The shoulder joint of a small robot arm ends its travel against flat stops, with two pads at each end. This is the pad.

- At the stop, two flat, painted aluminium faces stand parallel, 6 mm apart; the pad fills that gap and stays on one of them.
- Measured along the face from the foot of the perpendicular from the joint's axis, the pad's centre lies at 43 mm at one end of travel and 58 mm at the other.
- Room: 24 mm along that direction. Across it, the next pad's centre is 41 mm away.
- Worst load: 395 N m of drive torque and 124 N m of weight, shared by two pads at the 43 mm lever.
- Indoors, 5 to 40 °C, with some oil and dust.
- 3,200 a year, all alike.

The worst load is (395 + 124) / (2 × 0.043) = 6.0 kN on one pad. I use nearly all the room: 22 mm along the lever and 40 mm across, which leaves 1 mm to the next pad. That gives 872 mm² and a pressure of 6.9 MPa, which suits a urethane of 95 Shore A.

The gap fixes the thickness at 6 mm. Both faces are flat and parallel, so the whole pad meets at once.

The outline is the same at every height, so an extruded TPU bar of 22 x 40 is sliced into pads, and no mould is needed. The corners are rounded to R3, which leaves no sharp corner to start peeling. There are no holes: the pad is bonded, so no screw head can meet the other face when the urethane is squeezed.

The model, in CadQuery:

```python
"""J2 bumper."""

import cadquery as cq

J2_PAD = (22, 40, 6)
J2_PAD_R = 3

result = (
    cq.Workplane("XY")
    .box(*J2_PAD, centered=(True, True, False))
    .edges("|Z")
    .fillet(J2_PAD_R)
)
```
